Please design the hollow shaft that carries a welding robot's forearm and rolls it ±155°.

Count z forward from the reducer's output face. That output has a 58 mm bore, 4 mm deep, to centre on and eight M5 threads on an 85 mm circle. A 70 × 90 × 10 mm ball bearing sits from z = 96 to 106, and a lip seal for a 70 mm shaft from 110 to 120. The forearm bolts on at z = 128 with eight M5 screws on a 60 mm circle, and its recess fits over 70 mm.

The torch cable and motor leads need a 50 mm way through. From the rear, a plastic sleeve of 54 mm outside diameter is pressed in to z = 22.

Roll torque peaks at 81 N m. The forearm's bending moment is about 130 N m with shocks. 150 a year.

Everything here is round and coaxial, and the bearing, seal and both joints must run true to each other. So it is turned from C45 hollow bar, then drilled, tapped and blackened. The seal's track, from z = 110 to 120, is plunge-ground before blackening, because the fine spiral that turning leaves would wear the lip and let grease past.

At the rear a spigot 3.5 mm long centres it in the 58 mm bore. A flange 96 mm across and 10 mm thick takes the eight M5 screws. In front of it the body is 74 mm in diameter, which leaves the screw heads about 1 mm of room and ends in the shoulder for the bearing at z = 96. From there 70 mm runs through bearing and seal to the forearm.

The bore is 50 mm, widened to 54 mm up to z = 22 for the sleeve. The front wall is 10 mm thick, and the 60 mm screw circle lies in its middle, with 2.5 mm of steel each side of the M5 threads.

Bending stress in the 70/50 mm section is 130,000 / 24,900 = 5 MPa. The cable's bore sets the size, not strength.

CAD program (build123d, mm):

```python
"""J4 spindle."""

import math
from collections import namedtuple
from build123d import *

X, Y, Z, ORIGIN = Vector(1, 0, 0), Vector(0, 1, 0), Vector(0, 0, 1), Vector(0, 0, 0)
CUT = Mode.SUBTRACT
LEAD_IN = 0.5
SNUG = 0.02
PITCH = {2.5: 0.45, 3: 0.5, 4: 0.7, 5: 0.8, 6: 1, 8: 1.25, 10: 1.5, 12: 1.75, 16: 2}  # ISO 261 coarse
CLEARANCE = {2.5: 2.9, 3: 3.4, 4: 4.5, 5: 5.5, 6: 6.6, 8: 9, 10: 11, 12: 13.5, 16: 17.5}  # ISO 273 medium
COUNTERBORE = {3: 6, 4: 8, 5: 10, 6: 11, 8: 15, 10: 18, 12: 20, 16: 30}
J4_OUT_X = 162
J4_BEARING_X = 258
SPINDLE_END = 290
J4_OUT_PCD = 85
SPINDLE_PCD = 60
J4_BORE = 50
SLEEVE_D = 54
SPINDLE_D = 70
Drilled = namedtuple("Drilled", "at out d depth tap tap_depth flat ream", defaults=(0, 0, False, False))


def facing(at, out, angle=0):
    """The plane through a point with that normal, turned about it by angle."""
    out = Vector(out).normalized()
    across = Y if abs(out.X) > 0.99 else (X - out * out.X).normalized()
    return Plane(Vector(at), x_dir=across.rotate(Axis(ORIGIN, out), angle), z_dir=out)


def toward(at, out, angle=0):
    return facing(at, out, angle).location


def polar(r, angle):
    return r * math.cos(math.radians(angle)), r * math.sin(math.radians(angle))


def ring(centre, out, pcd, count, start=0):
    """Points on a bolt circle."""
    plane = facing(centre, out)
    return [plane.from_local_coords(polar(pcd / 2, start + 360 * k / count)) for k in range(count)]


def outline(corners):
    """A face from corners (x, y) or (x, y, radius)."""
    points, ends, edges = [Vector(*c[:2]) for c in corners], [], []
    for k, corner in enumerate(corners):
        here = points[k]
        back, on = (points[k - 1] - here).normalized(), (points[(k + 1) % len(points)] - here).normalized()
        radius, half = corner[2] if len(corner) > 2 else 0, math.radians(back.get_angle(on)) / 2
        middle = here + (back + on).normalized() * (radius / math.sin(half) - radius) if radius else None
        ends.append((here + back * (radius / math.tan(half)), middle, here + on * (radius / math.tan(half))))
    for k, (start, middle, end) in enumerate(ends):
        if (start - ends[k - 1][2]).length > 1e-6:
            edges.append(Edge.make_line(ends[k - 1][2], start))
        if middle is not None:
            edges.append(Edge.make_three_point_arc(start, middle, end))
    face = Face(Wire(edges))
    return face if face.normal_at().Z > 0 else -face


def eased(profile, chamfer_by=LEAD_IN):
    """A turned profile (r, z) with a lead-in chamfer on each square outside corner."""
    points, out = [Vector(*p) for p in profile], []
    sense = sum(points[k - 1].cross(p).Z for k, p in enumerate(points))
    for k, p in enumerate(points):
        a, b = p - points[k - 1], points[(k + 1) % len(points)] - p
        if p.X > 0 and a.cross(b).Z * sense > 0 and abs(a.dot(b)) < 1e-6 and min(a.length, b.length) > 2.2 * chamfer_by:
            out += [p - a.normalized() * chamfer_by, p + b.normalized() * chamfer_by]
        else:
            out.append(p)
    return [(p.X, p.Y) for p in out]


def stepped(outside, inside=(), start=0, chamfer_by=LEAD_IN):
    """A turned profile from steps (diameter, z where it ends), outside and inside."""
    def line(steps):
        return [p for (d, z), before in zip(steps, [start] + [s[1] for s in steps]) for p in ((d / 2, before), (d / 2, z))]
    return eased(line(outside) + line(inside or [(0, outside[-1][1])])[::-1], chamfer_by)


def turned(profile, at=ORIGIN, way=Z, mode=Mode.ADD):
    """Revolves a profile (r, z) about a line."""
    revolve(toward(at, way) * (Plane.XZ * outline(profile)), Axis(Vector(at), way), mode=mode)


def plain(points, out, d, depth):
    """Flat-bottomed or through holes."""
    return [Drilled(Vector(p), out, d, depth, flat=True) for p in points]


def clear(points, out, m, depth, sink=0):
    """Clearance holes for a screw size, counterbored sink deep."""
    return (plain(points, out, COUNTERBORE[m], sink) if sink else []) + [Drilled(Vector(p), out, CLEARANCE[m], depth) for p in points]


def tapped(points, out, m, depth):
    """Tapped holes, drilled two pitches past the thread."""
    return [Drilled(Vector(p), out, round(m - PITCH[m] + 0.01, 1), depth + 2 * PITCH[m], m, depth) for p in points]


def drill(holes):
    """Cuts holes; threads stand at their major diameter."""
    for wide in sorted({h.d for h in holes}, reverse=True):
        tools = []
        for h in (h for h in holes if h.d == wide):
            r, point = h.d / 2, 0 if h.flat else 0.3 * h.d
            mouth = [(h.tap / 2, 0), (h.tap / 2, -h.tap_depth), (r, -h.tap_depth)] if h.tap else [(r, 0)]
            tools.append(toward(h.at, h.out) * Solid.revolve(Plane.XZ * outline([(0, 0), *mouth, (r, -h.depth), (0, -h.depth - point)]), 360, Axis.Z))
        add(tools, mode=CUT)


SPINDLE_L = SPINDLE_END - J4_OUT_X
J4_PILOT = 58  # centres the spindle in the reducer's output
J4_SPINDLE_PROFILE = stepped([(J4_PILOT - SNUG / 2, 0), (96, 10), (74, J4_BEARING_X - J4_OUT_X), (SPINDLE_D + SNUG / 2, SPINDLE_L)], [(SLEEVE_D, 22), (J4_BORE, SPINDLE_L)], -3.5)
J4_SPINDLE_HOLES = clear(ring(ORIGIN, -Z, J4_OUT_PCD, 8), -Z, 5, 10) + tapped(ring(Z * SPINDLE_L, Z, SPINDLE_PCD, 8, 22.5), Z, 5, 14)
profile = J4_SPINDLE_PROFILE
holes = J4_SPINDLE_HOLES

with BuildPart() as part:
    turned(profile)
    drill(holes)

result = part.part
```
